This is the outer cover of a robotic lawn mower, screwed over a plastic chassis. In mm, x runs forward from the rear axle, y to the left and z up from the ground.
- Chassis posts: (186, -136, 186), which locates, (170, 126, 194) and (428, ±152, 137). Tail pads: (-60, ±72, 154).
- Wheels: lugs turn at radius 98.4 about z 98, from y 106 to 196 on each side.
- Key panel: screwed from below at (25, ±57) and (58, ±69), seat at z 215. Its stop key may be pushed with 150 N at (27, 0); the circuit board below has its underside at z 238.3 and needs backing there. A chassis prop stands under the tray at (20, 0), top at z 211.8.
- Hood hinge: 103 wide, on a 5 mm rod across x 45, z 230.
- Hood catch and strap: a 12 mm striker disc at (440, 0), seat at z 195.5, screwed from above; the strap is screwed from below at (216, -30), z 235. Fingers lift the hood by its left edge near x 352.
- Nose insert: opening 223 wide, z 78 to 138.
- Hand access from above to a 44 mm knob at (315, -62) and to the battery cover at x 155.
- People lift the mower by the middle of the tail, 200 N; the chassis shelf below is at z 153.
- Rain, sun and knocks. 20,000 a year; moulds may have slides, not collapsing cores.

The cover has to join six fixing points, clear the wheels and serve as the handle. One PP moulding with a 3 mm skin does all three, and PP stands knocks and damp. Plain PP turns brittle in the sun, so the grade has to be UV-stabilised.

Four bosses, 8.4 mm at their tips with 3.3 mm pilots for thread-forming screws, come down on the posts. Two gusseted feet take the tail screws. The wheel arches follow a curve 104 to 114 mm from the axle, which leaves 5 mm or more round the lugs.

At the tail the lower edge rises to z 186 over the middle 96 mm, so a hand has 33 mm above the shelf. A second wall behind the grip is tied to the tail by four ribs, so the 200 N doesn't hang on a single skin.

The panel sits in a sunk tray. Two slotted ribs there carry the hinge rod and leave the hinge about 0.3 mm of play on each side. The knob is reached through an opening about 83 mm wide. The nose opening and the two corner slits face sideways to the draw, so slides form them.

The model, in CadQuery:

```python
"""Body."""

import math
import cadquery as cq

BLADE_X = 260
BLADE_Y = -62
HINGE_X = 45
HINGE_Z = 230
WALL = 3
THIN = 2.5
HOOD_RISE = 7.5  # the hood's dome above the body's top
DOME = [(-70, 205, 24), (-30, 241, 24), (0, 256, 24), (40, 263, 27), (100, 266, 29), (160, 266, 28), (220, 263, 27), (300, 254, 26),
        (380, 237, 25.5), (440, 216, 24.5), (480, 196, 23), (520, 168, 21), (560, 132, 19)]
SPINE_HIGH = 1.5
SPINE_END = 400
FLANK = [(-72, 20, 164, 197, 0), (-46, 32, 164, 210, 0), (-5, 55, 164, 217, 0.05), (25, 76, 164, 216, 0.1), (55, 97, 165, 207, 0.15),
         (84, 113, 167, 189, 0.3), (108, 124, 171, 164, 0.5), (132, 133, 181, 143, 0.5), (160, 142, 196, 136, 0.4), (205, 156, 214, 137, 0.25),
         (265, 172, 223, 131, 0.2), (320, 182, 225, 119, 0.3), (370, 188, 222, 104, 0.6), (420, 190, 220, 88, 1), (470, 190, 220, 78, 1),
         (560, 190, 220, 30, 1)]
LEFT_DROOP = 9  # the left fender stays below the hood's line
SIDES = [(-53, 0, 60, 0, -50, 0, 125), (-53, -70, 60, 0, -50, -70, 125), (-53, -125, 60, 0, -50, -125, 125), (-52, -153, 60, 0, -49, -152, 125),
         (-47, -167, 60, 0, -45, -164, 125), (-33, -171, 60, 0, -33, -168, 125), (0, -173, 58, 0, 0, -168, 125), (52, -183, 55, 1, 52, -168, 125),
         (105, -205, 54, 4, 108, -171, 130), (150, -229, 58, 4, 155, -189, 150), (210, -246, 65, 3, 210, -209, 158), (275, -247, 67, 3, 270, -218, 152),
         (335, -237, 68, 2, 330, -220, 142), (385, -223, 72, 1.5, 380, -212, 134), (425, -210, 90, 1, 423, -204, 135), (452, -200, 116, 0, 451, -197, 140),
         (469, -187, 130, 0, 466, -185, 148), (483, -161, 142, 0, 479, -159, 158), (507, -115, 158, 0, 499, -113, 174), (526, -62, 170, 0, 511, -61, 186),
         (534, 0, 174, 0, 516, 0, 190),
         (526, 62, 170, 0, 511, 61, 186), (507, 115, 158, 0, 499, 113, 174), (483, 161, 142, 0, 479, 159, 158), (469, 187, 130, 0, 466, 185, 148),
         (452, 200, 116, 0, 451, 197, 140), (425, 207, 90, 1, 423, 202, 135), (385, 211, 72, 1.5, 382, 204, 140), (335, 212, 68, 2, 333, 202, 152),
         (275, 211, 67, 3, 275, 196, 170), (210, 204, 65, 3, 210, 186, 175), (150, 192, 58, 3, 152, 173, 165), (105, 180, 54, 3, 106, 164, 130),
         (52, 169, 55, 1, 52, 160, 125), (0, 164, 58, 0, 0, 160, 125), (-33, 163, 60, 0, -33, 160, 125), (-47, 159, 60, 0, -45, 156, 125),
         (-52, 145, 60, 0, -49, 144, 125), (-53, 118, 60, 0, -50, 118, 125), (-53, 66, 60, 0, -50, 66, 125)]
FOOT_Z, SKY_Z = 20, 300
ARCH = [(-60, 188), (-5, 202), (35, 199), (73, 183), (96, 159), (108, 130)]
RIM = [(112, 36), (150, 42), (213, 51), (283, 57), (341, 61), (394, 67), (436, 77), (475, 82)]
FOOT = [(481, 72), (485, 64), (488, 61.6), (492, 61), (512, 62), (570, 66)]
WELL_Y = 96
NOSE = [(-76, 78), (-106, 90), (-113, 101), (-96, 127), (-80, 133), (-42, 137), (0, 138)]
CASTER_ARCH = [(-96, 50), (-84, 70), (-66, 99), (0, 99)]
NOSE_FRAME = (4.5, 0.9)
SLIT = [(409, 78), (451, 90), (477, 92)]  # x, z
FLUTES = [((-26, 94), (35, 92)), ((-20, 100), (42, 97)), ((-10, 106), (49, 102)), ((8, 111.5), (56, 106)), ((8, 116), (63, 110))]  # fine grooves on each fender
HOOD_GRIP, HOOD_GRIP_Z = ((352, 205), (64, 58), 8), 128  # a finger recess under the hood's left edge
SHELF_Z = 150
BODY_POSTS = [(186, -136), (170, 126), (428, -152), (428, 152)]
BODY_FEET, TAIL_Z = [(-60, -72), (-60, 72)], SHELF_Z + 4
TRAY_PROP = (20, 0)
PANEL_SCREWS = [(25, -57), (25, 57), (58, -69), (58, 69)]
CATCH_AT, CATCH_Z, STRIKER_Z = (440, 0), 198, 195.5
STRAP_Y = -30
STRAP_ENDS = [(188, 245), (216, 235)]
PILOT, CLEAR, BOSS = 3.3, 4.6, 8.4  # for 4.2 thread-forming screws
SMALL_PILOT = 2.3
SMALL_BOSS = 6
PANEL_GATE = (PANEL_SCREWS[0][0] + 2.9, PANEL_SCREWS[0][1])
TRAY_Z = 215
HINGE_HALF = 51.5
HINGE_PLAY = 0.15
PANEL_BOARD_Z = 238.3
LEAD_AT = (55, 0)
SCALE_AT = (19, 37.5)


def through(rows, x):
    """The values at x on smooth curves through rows (x, value, value, ...)."""
    k = min(max(sum(r[0] <= x for r in rows) - 1, 0), len(rows) - 2)
    a, b, c, d = rows[max(k - 1, 0)], rows[k], rows[k + 1], rows[min(k + 2, len(rows) - 1)]
    h = c[0] - b[0]
    t = (x - b[0]) / h

    def slope(p, q, r, i):
        if p is q or q is r:
            return (r[i] - p[i]) / (r[0] - p[0])
        return ((q[i] - p[i]) / (q[0] - p[0]) * (r[0] - q[0]) + (r[i] - q[i]) / (r[0] - q[0]) * (q[0] - p[0])) / (r[0] - p[0])

    return [(1 + 2 * t) * (1 - t) ** 2 * b[i] + t * (1 - t) ** 2 * h * slope(a, b, c, i) + t * t * (3 - 2 * t) * c[i] + t * t * (t - 1) * h * slope(b, c, d, i)
            for i in range(1, len(b))]


def ease(t):
    t = min(max(t, 0), 1)
    return t * t * (3 - 2 * t)


def dome_z(x, y):
    crown, fall = through(DOME, x)
    return crown - fall * (y / 100) ** 2


def top_z(x, y):
    """The body's top: under the hood it follows the dome, outside it sweeps down to fender and shoulder."""
    edge, shoulder, high, slope = through(FLANK, x)
    sunk = HOOD_RISE + SPINE_HIGH * ease((SPINE_END - x) / 200)
    droop = LEFT_DROOP * ease((y - 70) / 90) * ease((130 - x) / 110)
    y = abs(y)
    if y < edge:
        return dome_z(x, y) - sunk - droop
    if y > shoulder:
        return high - slope * (y - shoulder) - droop
    start, start_slope, run = dome_z(x, edge) - sunk, dome_z(x, edge + 0.5) - dome_z(x, edge - 0.5), shoulder - edge
    t = (y - edge) / run
    return start + (high - start) * ease(t) + run * t * (1 - t) * ((1 - t) * start_slope + t * slope) - droop


def below(height, xs, ys, inset=0.0):
    """The solid under a sculpted surface, which is moved in along its normal by inset."""
    def point(x, y):
        normal = cq.Vector(height(x - 3, y) - height(x + 3, y), height(x, y - 3) - height(x, y + 3), 6).normalized()
        return cq.Vector(x, y, height(x, y)) - normal * inset

    def section(x):
        points = [point(x, y) for y in ys(x)]
        return cq.Wire.assembleEdges([cq.Edge.makeSpline(points, parameters=list(range(len(points))))])

    lofted = cq.Solid.makeLoft([section(x) for x in xs])
    skin = next(f for f in lofted.Faces() if f.geomType() == "BSPLINE")
    return cq.Solid.extrudeLinear(skin, cq.Vector(0, 0, -400))


def both_sides(half):
    return [-v for v in half[:0:-1]] + list(half)


def under_top(inset=0.0):
    def across(x):
        edge, shoulder = through(FLANK, x)[:2]
        return both_sides([edge * f for f in (0, 0.25, 0.48, 0.68, 0.83, 0.93, 1)] + [edge + (shoulder - edge) * f for f in (0.2, 0.4, 0.6, 0.8, 1)]
                          + [shoulder + out for out in (12, 27, 46)])

    return below(top_z, range(-68, 548, 15), across, inset)


def inward(points):
    """The level unit vectors that point into an anticlockwise ring of points."""
    flat = [cq.Vector(p[0], p[1]) for p in points]
    ways = [(b - a).normalized() * (c - b).Length + (c - b).normalized() * (b - a).Length for a, b, c in zip(flat[-1:] + flat, flat, flat[1:] + flat[:1])]
    return [cq.Vector(-w.y, w.x).normalized() for w in ways]


def girdle(rings, joints):
    """A solid through closed rings of points, one above another; the first and the last are level. Its patches meet at the points numbered in joints."""
    steps = [0.0]
    for a, b in zip(rings[0], rings[0][1:] + rings[0][:1]):
        steps.append(steps[-1] + (b - a).Length)

    def belt(ring):
        whole, closed = cq.Edge.makeSpline(ring, periodic=True, parameters=steps), ring + ring[:1]
        return [cq.Edge.makeSpline(closed[a:b + 1], tangents=[whole.tangentAt(steps[a], "parameter"), whole.tangentAt(steps[b], "parameter")],
                                   parameters=steps[a:b + 1], scale=False)
                for a, b in zip(joints, joints[1:] + [len(ring)])]

    belts = [belt(ring) for ring in rings]
    patches = [cq.Face.makeRuledSurface(*pair) for low, high in zip(belts, belts[1:]) for pair in zip(low, high)]
    ends = [cq.Face.makeFromWires(cq.Wire.assembleEdges(b)) for b in (belts[0], belts[-1])]
    return cq.Solid.makeSolid(cq.Shell.makeShell(patches + ends)).fix()


def within_sides(inset=0.0):
    rings = [[], [], [], [], []]
    for (x, y, step, ledge, *top), way in zip(SIDES, inward(SIDES)):
        foot, top = cq.Vector(x, y, FOOT_Z), cq.Vector(*top)
        lean = 0.03 * (step - FOOT_Z) if ledge else ((top - foot).dot(way)) * (step - FOOT_Z) / (top.z - FOOT_Z)
        lip = cq.Vector(x, y, step - inset / 2) + way * lean
        thick = inset * math.hypot(1, (top - lip).dot(way) / (top.z - step))
        points = (foot + way * inset, lip + way * inset, lip + way * (ledge + thick + 0.3) + cq.Vector(0, 0, 3), top + way * thick,
                  cq.Vector(top.x, top.y, SKY_Z) + way * (thick + 0.03 * (SKY_Z - top.z)))
        for ring, point in zip(rings, points):
            ring.append(point)
    return girdle(rings, [0, 3, 7, 11, 15, 17, 23, 25, 29, 33, 37])


def mirrored(half):
    """A whole outline from its right half; points on the centre line stand once."""
    return list(half) + [(x, -y) for x, y in half[::-1] if y]


def arched(half):
    """The same for an outline across the mower, given as y, z."""
    return list(half) + [(-y, z) for y, z in half[::-1] if y]


def peg(d, z0, z1, at=(0, 0), draft=1.0):
    """A boss or a core pin: d across at z0, narrowing toward z1 by its draft."""
    high, base, way = abs(z1 - z0), cq.Vector(*at, z0), cq.Vector(0, 0, z1 - z0)
    if not draft:
        return cq.Solid.makeCylinder(d / 2, high, base, way)
    return cq.Solid.makeCone(d / 2, d / 2 - high * math.tan(math.radians(draft)), high, base, way)


def bore(d, z0, z1, at=(0, 0)):
    return peg(d, z0, z1, at, 0)


def outline(points, radius):
    """The circles (x, y, r) in the corners of an anticlockwise outline; r is negative where the outline turns right."""
    radii = radius if isinstance(radius, list) else [radius] * len(points)
    circles = []
    for before, at, after, r in zip(points[-1:] + points, points, points[1:] + points[:1], radii):
        a = cq.Vector(at[0] - before[0], at[1] - before[1]).normalized()
        b = cq.Vector(after[0] - at[0], after[1] - at[1]).normalized()
        r = math.copysign(r, a.x * b.y - a.y * b.x)
        k = r / (1 + a.dot(b))
        circles.append((at[0] - (a.y + b.y) * k, at[1] + (a.x + b.x) * k, r))
    return circles


def panel_of(at, size, radius, grown=0.0):
    """A rectangle with round corners."""
    x, y = size[0] / 2 + grown, size[1] / 2 + grown
    return outline([(at[0] + i * x, at[1] + j * y) for i, j in ((-1, -1), (1, -1), (1, 1), (-1, 1))], radius + grown)


def wrap(circles, grown=0.0, z=0.0):
    """The outline of a belt round circles (x, y, r), listed anticlockwise; it passes inside those with a negative r."""
    circles = [(x, y, r + grown) for x, y, r in circles]
    spot = lambda c, a: cq.Vector(c[0] + c[2] * math.cos(a), c[1] + c[2] * math.sin(a), z)
    pairs = list(zip(circles, circles[1:] + circles[:1]))
    ways = [math.atan2(b[1] - a[1], b[0] - a[0]) - math.acos((a[2] - b[2]) / math.hypot(b[0] - a[0], b[1] - a[1])) for a, b in pairs]
    edges = []
    for (a, b), before, way in zip(pairs, ways[-1:] + ways, ways):
        if a[2]:
            turn = (way - before) % math.tau - (0 if a[2] > 0 else math.tau)
            edges.append(cq.Edge.makeThreePointArc(spot(a, before), spot(a, before + turn / 2), spot(a, way)))
        edges.append(cq.Edge.makeLine(spot(a, way), spot(b, way)))
    return cq.Wire.assembleEdges(edges)


def drafted(circles, z0, z1, draft=1.0):
    """The outline at z0, drawn to z1 and narrowing by its draft."""
    return cq.Solid.extrudeLinear(wrap(circles, 0, z0), [], cq.Vector(0, 0, z1 - z0), draft)


def rib(a, b, z0, z1, root=2.2, draft=0.6, end_z=None):
    """A rib from a to b that stands on z0; with end_z it runs down to that height at b, as a gusset."""
    a, b = cq.Vector(*a), cq.Vector(*b)
    along = (b - a).normalized()
    across = cq.Vector(-along.y, along.x)

    def end(at, top, lean):
        thin = abs(top - z0) * math.tan(math.radians(draft))
        foot, tip = at + cq.Vector(0, 0, z0), at + along * (lean * thin) + cq.Vector(0, 0, top)
        return cq.Wire.makePolygon([foot - across * (root / 2), foot + across * (root / 2), tip + across * (root / 2 - thin), tip - across * (root / 2 - thin)],
                                   close=True)

    return cq.Solid.makeLoft([end(a, z1, 1), end(b, z1 if end_z is None else end_z, -1)], True)


def about_blade(at):
    return BLADE_X + at[0], BLADE_Y + at[1]


def post_z(at):
    """Where a post of the chassis meets its boss in the body."""
    return round(top_z(*at)) - 19


def below_rim():
    cut = (
        cq.Workplane("XZ", origin=(0, 300, 0))
        .spline(RIM)
        .polyline([RIM[-1], *FOOT, (FOOT[-1][0], 0), (-100, 0), (-100, ARCH[0][1]), ARCH[0]])
        .spline(ARCH)
        .close()
        .extrude(600)
    )
    # Between the wheels the tail comes down to the shelf, with the grip in its middle
    tail = (
        cq.Workplane("YZ", origin=(-110, 0, 0))
        .polyline(arched([(-WELL_Y - 5, 220), (-WELL_Y, TAIL_Z), (-56, TAIL_Z), (-48, 186), (0, 186)]))
        .close()
        .extrude(225)
    )
    caster = cq.Workplane("YZ", origin=(480, 0, 0)).polyline(arched([(-100, 10), *CASTER_ARCH])).close().extrude(90)
    return cut.cut(tail).union(caster).val()


def nose_opening(grown=0.0):
    points = arched(NOSE)[::-1]
    circles = outline(points, [7 if abs(y) > 90 else 0 for y, z in points])
    wire = wrap(circles, grown).moved(cq.Plane.named("YZ", (484, 0, 0)).location)
    return cq.Solid.extrudeLinear(wire, [], cq.Vector(90, 0, 0))


def nose_frame():
    return nose_opening(NOSE_FRAME[0]).cut(within_sides(NOSE_FRAME[1]))


def corner_slit(side):
    """The lens-shaped slit under each front corner; side is -1 on the right."""
    (x0, z0), (x1, z1), (x2, z2) = SLIT
    return (
        cq.Workplane("XZ", origin=(0, side * 158, 0))
        .moveTo(x0, z0 + 0.8)
        .threePointArc((x1, z1 + 3), (x2, z2 + 0.8))
        .lineTo(x2, z2 - 0.8)
        .threePointArc((x1, z1 - 3), (x0, z0 - 0.8))
        .close()
        .extrude(-side * 150)
        .val()
    )


def flute(start, end):
    """A fine groove that follows the fender and deepens toward the panel."""
    a, b = cq.Vector(*start), cq.Vector(*end)
    sections = []
    for k in range(4):
        at = a + (b - a) * (k / 3)
        x, y = at.x, at.y
        z = top_z(x, y) - 0.45 - 0.2 * k
        sections.append(cq.Wire.makePolygon([cq.Vector(x, y, z), cq.Vector(x, y - 3, z + 4), cq.Vector(x, y + 3, z + 4)], close=True))
    return cq.Solid.makeLoft(sections, True)


def outer_form():
    outer = under_top()
    outer = outer.cut(*[flute((a[0], side * a[1]), (b[0], side * b[1])) for a, b in FLUTES for side in (-1, 1)]).clean()
    # Under hood and panel: the tray, the battery's window, the knob's hole and the catch's well
    window = outline(mirrored([(-4, -31), (7, -53), (20, -68), (38, -78), (100, -78), (112, -89), (201, -89)]), 5)
    outer = outer.cut(drafted(window, 275, TRAY_Z)).clean()
    cheek = HINGE_HALF + HINGE_PLAY + 1.4  # these ribs carry the rod, and keep the hood in the middle
    outer = outer.fuse(*[rib((HINGE_X - 9, y), (HINGE_X + 9, y), TRAY_Z - 1, HINGE_Z + 3, 2.8) for y in (-cheek, cheek)]).clean()
    outer = outer.fuse(rib((TRAY_PROP[0] - 10, 0), (TRAY_PROP[0] + 16, 0), TRAY_Z - 1, PANEL_BOARD_Z - 0.2, 2.4)).clean()  # it backs the panel under the stop key
    slot = cq.Workplane("XZ", origin=(HINGE_X, HINGE_HALF + 8, HINGE_Z + 10)).slot2D(20 + 5.1, 5.1, 90).extrude(2 * (HINGE_HALF + 8))
    outer = outer.cut(slot.val()).clean()
    outer = outer.cut(drafted([(*about_blade(LEAD_AT), 42), (*about_blade(SCALE_AT), 17)], 260, 200)).clean()
    outer = outer.cut(drafted(panel_of(*HOOD_GRIP), 175, HOOD_GRIP_Z, 2), peg(20, 230, CATCH_Z, CATCH_AT, 2), bore(12.4, CATCH_Z + 1, STRIKER_Z, CATCH_AT)).clean()
    outer = outer.cut(peg(SMALL_PILOT + 0.1, STRIKER_Z + 1, STRIKER_Z - 17, CATCH_AT, 0.5)).clean()
    outer = outer.cut(*[bore(CLEAR, TRAY_Z + 1, TRAY_Z - 4, at) for at in PANEL_SCREWS], bore(3.4, TRAY_Z + 1, TRAY_Z - 0.7, PANEL_GATE)).clean()
    outer = outer.intersect(within_sides()).clean()
    # Two feet on the tail, with gussets
    for x, y in BODY_FEET:
        outer = outer.fuse(drafted(panel_of((x + 3, y), (19, 19), 2), TAIL_Z - 2, TAIL_Z + WALL)).clean()
        outer = outer.fuse(*[rib((x + 14.5, y + v), (x - 5, y + v), TAIL_Z + 1, TAIL_Z + 28, 2.4, end_z=TAIL_Z + 4) for v in (-7, 7)]).clean()
        outer = outer.cut(drafted(panel_of((x, y), (7, 5), 2.4), TAIL_Z - 3, TAIL_Z + WALL + 1, 0)).clean()
    return outer


def hollow_form():
    hollow = under_top(WALL)
    tray = outline(mirrored([(-7, -32), (4.5, -55), (18, -70.5), (37, -81.2), (68, -81.2)]), 5)
    well = drafted(panel_of(CATCH_AT, (25.4, 25.4), 9), 230, CATCH_Z - 2.7, 2)
    hollow = hollow.cut(drafted(tray, 275, TRAY_Z - WALL), well, peg(17.4, CATCH_Z - 1, STRIKER_Z - THIN, CATCH_AT, 2)).clean()
    hollow = hollow.cut(peg(SMALL_BOSS + 1, STRIKER_Z - 1, STRIKER_Z - 14.5, CATCH_AT), drafted(panel_of(*HOOD_GRIP, 2.8), 175, HOOD_GRIP_Z - 2.8, 2)).clean()
    hollow = hollow.cut(*[rib((-56, y), (92, y), 245, SHELF_Z + 6, 3.2, 0.55) for y in (-88, 88)]).clean()
    # The grip: a second wall, tied to the tail's
    hollow = hollow.cut(rib((-36, -58), (-36, 58), 240, 188, 2.8), *[rib((-56, y), (-36, y), 240, 189, 2.6) for y in (-45, -15, 15, 45)]).clean()
    strap_x, strap_z = STRAP_ENDS[1]
    bosses = [(at, post_z(at)) for at in BODY_POSTS] + [((strap_x, STRAP_Y), strap_z)]
    hollow = hollow.cut(rib((strap_x, STRAP_Y - 40), (strap_x, STRAP_Y + 28), 262, strap_z + 2, 2.6)).clean()
    hollow = hollow.cut(*[peg(BOSS + 0.9, z + 26, z, at) for at, z in bosses]).clean()
    hollow = hollow.fuse(*[peg(PILOT, z - 1, z + 14, at, 0.5) for at, z in bosses]).clean()
    hollow = hollow.intersect(within_sides(WALL)).clean()
    return hollow.fuse(below_rim()).clean()


body = outer_form().cut(hollow_form()).clean()
body = body.cut(nose_opening(), corner_slit(-1), corner_slit(1)).clean()
body = body.cut(nose_frame()).clean()

result = cq.Workplane(obj=body)
```
